Inside a robot's forearm, a belt pulley at the rear drives a hollow reducer at the front. Design the shaft between them. A second shaft of 25 mm turns inside it at another speed.

All distances are from the rear end. The pulley covers 0 to 30 mm, bore 40 mm less 0.04 mm for a shrink fit, with a 4 mm key. A ball bearing, 40 × 62 × 12 mm, lies from 30 to 42 mm and must locate the shaft lengthwise. A needle bearing for the inner shaft, 32 mm outside and 12 mm long, belongs at 30 to 42 mm too. The reducer's 40 mm keyed bore, finished to 40.03 mm, takes the last 45 mm, up to 566 mm, and lets the shaft slide.

Torque peaks at 10 Nm and speed at 3,430 rpm. The belt pulls with up to 800 N, 7 mm from the rear end. The casting around it leaves a 55 mm opening from the ball bearing to 90 mm, and a 45 mm opening beyond. Annual need: 200.

The two bores of 40 mm set the outside, and the inner shaft asks for a tube. I turn it from C45, mill the keyways, harden it and grind the outside to 40.01 mm for a light press in the bearing. That leaves 0.02 mm of play in the reducer's bore. The needle bearing's seat is ground after hardening too, as the heat moves it by more than its press fit allows.

The through bore is 31 mm, 3 mm clear of the inner shaft all round. At the rear it opens to 32 mm for 42 mm, so that the needle bearing sits past the pulley, whose shrink fit would squeeze it. The front end has a 32 mm seat too, 12 mm deep.

A ring groove at 42 mm holds the ball bearing against the pulley. The front end stays free to grow.

The belt's 800 N acts 29 mm from the bearing's middle and bends the tube with only 6 MPa there, and 8 MPa in the ring groove. Twist at 10 Nm is 0.03°. The thin spot is under the keyways, 2.5 mm deep, where 1.5 mm of wall remains; at 10 Nm the key's force is only 500 N.

The model, in CadQuery:

```python
"""Outer shaft."""

import cadquery as cq

A2_X = -350
A5_X = A2_X - 820
BEARING_GRIP = 0.01
ARM_NOSE = -700
A4_BELT_X = -196
TAIL_BEARING_X = -219
ROLL_SEAT = ARM_NOSE - A5_X - 15
A4_TUBE = (40, 32, 12)
A4_NEEDLE_DEPTH = 42
SHAFT_LEAD = 0.8
PULLEY_W = 14
KEY_END = 8
SEAT_LEAD = 0.4

CLIPS = {40: (37.5, 1.75, 1.85, 46)}


def clip_groove(d, face):
    """For the ring that bears on a bearing's face there."""
    groove, _, width, edge = CLIPS[d]
    return cq.Workplane("XY", origin=(0, 0, face)).circle(edge / 2).circle(groove / 2).extrude(width)


KEY_W = 4
KEY_L = 12
KEY_SEAT = 2.5

A4_TUBE_X = (A5_X + ROLL_SEAT - 40, A4_BELT_X + PULLEY_W / 2)


def keyed_shaft(length, d, clip, inside, depths):
    """Its front end is at +z, and a retaining ring sits so far behind that. A tube has seats of those depths."""
    tube = (
        cq.Workplane("XY")
        .circle((d + BEARING_GRIP) / 2)
        .extrude(length)
        .edges("%CIRCLE")
        .chamfer(SHAFT_LEAD)
    )
    bore = cq.Workplane("XY").circle((inside - 1) / 2).extrude(length)
    rear_seat = cq.Workplane("XY").circle(inside / 2).extrude(depths[0])
    front_seat = cq.Workplane("XY", origin=(0, 0, length)).circle(inside / 2).extrude(-depths[1])
    tube = tube.cut(bore).cut(rear_seat).cut(front_seat)

    # A fitting bore with a lead-in chamfer.
    tube = tube.faces("<Z or >Z").edges(cq.selectors.RadiusNthSelector(0)).chamfer(SEAT_LEAD)

    keys = (
        cq.Workplane("YZ", origin=(d / 2 - KEY_SEAT, 0, 0))
        .pushPoints([(0, KEY_END), (0, length - KEY_END)])
        .slot2D(KEY_L, KEY_W, 90)
        .extrude(d / 2)
    )
    return tube.cut(keys).cut(clip_groove(d, length - clip))


OUTER_CLIP = TAIL_BEARING_X - 12 - A4_TUBE_X[0]
OUTER_SHAFT = (A4_TUBE[0], OUTER_CLIP, A4_TUBE[1], (A4_NEEDLE_DEPTH, A4_TUBE[2]))

result = keyed_shaft(A4_TUBE_X[1] - A4_TUBE_X[0], *OUTER_SHAFT)
```
